A drone's arm folds at a hinge inside its tube line. One part must lock the joint by hand and free it again, several times a day, in gloves and in fertiliser spray. Positions run along the arm from the plane where the hinge halves meet.

- The inner half has a male M38 × 1.5 thread from -20 to -11 mm. From there to the plane it is 36 mm across.
- The outer half is also 36 mm across and ends in a shoulder at +16 mm. A 32 mm tube goes on from there.
- That tube is free for about 190 mm beyond the joint.
- Locked, the part holds the two faces together against a bending moment of 37 N m.
- It must not shake loose in flight, nor slide about on the tube when the arm is folded.
- It stays on the arm.
- 6,000 a year.

A union nut does this: it screws onto the inner half and pulls the outer half's shoulder toward it. Once unscrewed, it slides outward along the tube and stays there.

The outside is the same all along, 43 mm over the ribs with 14 flutes for a gloved hand. I therefore saw it from a 6061 extrusion and turn only the inside and the ends. Anodising guards it against the salts.

The thread is 10.5 mm long. A 36.4 mm bore clears both hinge halves, and a lip with a 32.4 mm bore bears on the shoulder. The thinnest wall, at the thread's relief, is 1.3 mm. As a ring of 1,560 mm³ it sees 37,000 / 1,560 = 24 MPa.

In the lip is a groove 34.5 mm across and 2 mm wide for a 1.5 mm O-ring. The tube squeezes the ring by 0.25 mm a side, which brakes the sleeve both when locked and when slid back.

The part in CadQuery (millimetres):

```python
"""Lock sleeve."""

import cadquery as cq

OUTER_HEAD = 16
LOCK_D = 38
SLEEVE_D, SLEEVE_RIB_D, SLEEVE_L, SLEEVE_RIBS, SLEEVE_RIB_W = 41, 43, 42, 14, 5
SLEEVE_BORE, SLEEVE_LIP_D, SLEEVE_THREAD_L, SLEEVE_RELIEF, SLEEVE_RELIEF_D = 36.4, 32.4, 10.5, 3.15, 38.4
O_RING_Z = 18.7
GROOVE_D = 34.5
GROOVE_W = 2


def outline(points, plane="XZ"):
    """A closed polygon on a plane; on XZ it is the half section of a round piece."""
    return cq.Workplane(plane).polyline(points).close()


end, thread_end = SLEEVE_L / 2, SLEEVE_THREAD_L - SLEEVE_L / 2

# flutes for the hand
flutes = (
    cq.Workplane("XY")
    .polarArray(SLEEVE_D / 2 + SLEEVE_RIB_W / 2, 0, 360, SLEEVE_RIBS)
    .circle(SLEEVE_RIB_W / 2)
    .extrude(end, both=True)
)

ends = [(SLEEVE_D / 2 - 0.5, end), (SLEEVE_D / 2 + 1.5, end - 2)]
envelope = outline([(0, end), *ends, *[(r, -z) for r, z in reversed(ends)], (0, -end)]).revolve(
    360, (0, 0, 0), (0, 1, 0)
)

bore = [
    (LOCK_D / 2, -end),
    (LOCK_D / 2, thread_end),
    (SLEEVE_RELIEF_D / 2, thread_end),
    (SLEEVE_RELIEF_D / 2, thread_end + SLEEVE_RELIEF),
    (SLEEVE_BORE / 2, thread_end + SLEEVE_RELIEF),
]
lip = [
    (SLEEVE_BORE / 2, OUTER_HEAD),
    (SLEEVE_LIP_D / 2 + 0.3, OUTER_HEAD),
    (SLEEVE_LIP_D / 2, OUTER_HEAD + 0.3),
    (SLEEVE_LIP_D / 2, end),
]
inside = outline([(0, -end), *bore, *lip, (0, end)]).revolve(360, (0, 0, 0), (0, 1, 0))

groove = cq.Workplane("XY", origin=(0, 0, O_RING_Z)).cylinder(GROOVE_W, GROOVE_D / 2)

result = (
    cq.Workplane("XY")
    .circle(SLEEVE_RIB_D / 2)
    .extrude(end, both=True)
    .cut(flutes)
    .intersect(envelope)
    .cut(inside)
    .cut(groove)
)
```
